Two stands are wanted in each robot, alike if possible. One holds two small cameras back to back, looking up and down; the other holds a laser scanner.

Origin: the deck, below the optical axis.
- The devices' seat is 118 mm up. Each device has two plain 4.5 mm through holes for M4 screws, 64 mm apart across the robot. The upper camera or the scanner stands on the seat; the lower camera, 40 x 44 mm and 38 mm deep with its lens, hangs under it and needs a free view of the floor, through a 90 mm hole in the deck that is centred below it.
- The deck is 10 mm steel and can be tapped.
- Higher than 90 mm, a moving pin passes with its end 60 mm to one side of the axis. Stay inside that.
- Along the robot, 20 mm are free each way.

The devices weigh under 0.3 kg in all. They must keep their aim while the robot drives over floor joints. Dry, indoors; 400 stands a year.

The lower camera needs open space under it, so the stand becomes a bridge with a leg on each side. One strip of 3 mm DC01, laser-cut and bent four times, makes seat, legs and feet in one piece; zinc plating protects it.

The legs are 116 mm apart over their outsides. That leaves 2 mm to the moving pin's end on the near side, and ample room for the 44 mm camera between them. The strip is 36 mm wide, within the 40 mm available.

Each foot is 30 mm long and takes two M5 screws, 18 mm apart, so the legs can't rock along the robot. The foot holes are 6 mm, which lets the optics be aligned before tightening. The seat's two 4.5 mm holes let one pair of screws clamp both cameras. The scanner uses the same holes, so one part serves both places.

The part in FreeCAD (millimetres):

```python
"""Bridge."""

import FreeCAD as App
import Part
from FreeCAD import Vector

CLEAR = {3: 3.4, 4: 4.5, 5: 5.5, 6: 6.6, 8: 9, 10: 11}  # ISO 273 medium
WIDE_5 = 6
BRIDGE_T, BRIDGE_W, BRIDGE_H, BRIDGE_SPAN, BRIDGE_FOOT, BRIDGE_PITCH, OPTIC_PITCH = 3, 36, 118, 116, 30, 154, 64
SHEET_T = 5


def corners(a, b, centre=(0, 0)):
    return [(centre[0] + i * a / 2, centre[1] + j * b / 2, 0) for j in (1, -1) for i in (1, -1)]


SIDES = (1, -1)


def rounded(*points):
    """A polygon in x and z with square corners; a third number rounds that corner."""
    places = [Vector(p[0], 0, p[1]) for p in points]
    starts, ends, edges = [], [], []
    for i, p in enumerate(points):
        corner = places[i]
        r = p[2] if len(p) > 2 else 0
        back = (places[i - 1] - corner).normalize()
        ahead = (places[(i + 1) % len(places)] - corner).normalize()
        starts.append(corner + back * r)
        ends.append(corner + ahead * r)
    for i, p in enumerate(points):
        if len(p) > 2:
            r = p[2]
            centre = starts[i] + ends[i] - places[i]
            middle = centre + (places[i] - centre).normalize() * r
            edges.append(Part.Arc(starts[i], middle, ends[i]).toShape())
        edges.append(Part.LineSegment(ends[i], starts[(i + 1) % len(points)]).toShape())
    return Part.Face(Part.Wire(edges))


def hat_section(t, span, high, foot):
    """Sheet with four bends of radius t; span is measured outside the legs."""
    a = span / 2
    half = [(a - t, high - t, t), (a - t, 0, 2 * t), (a + foot, 0), (a + foot, t), (a, t, t), (a, high, 2 * t)]
    return rounded(*half, *[(-p[0], *p[1:]) for p in reversed(half)])


def folded(section, wide, holes):
    """Bent sheet with its section in x and z; holes are a diameter and places."""
    part = section.translated(Vector(0, -wide / 2, 0)).extrude(Vector(0, wide, 0))
    for d, places in holes:
        for x, y, z in places:
            part = part.cut(Part.makeCylinder(d / 2, 3 * SHEET_T, Vector(x, y, z - 1.5 * SHEET_T)))
    return part


feet, top = corners(BRIDGE_PITCH, BRIDGE_W / 2), [(s * OPTIC_PITCH / 2, 0, BRIDGE_H) for s in SIDES]

result = folded(hat_section(BRIDGE_T, BRIDGE_SPAN, BRIDGE_H, BRIDGE_FOOT), BRIDGE_W, [(WIDE_5, feet), (CLEAR[4], top)])
Part.show(result)
```
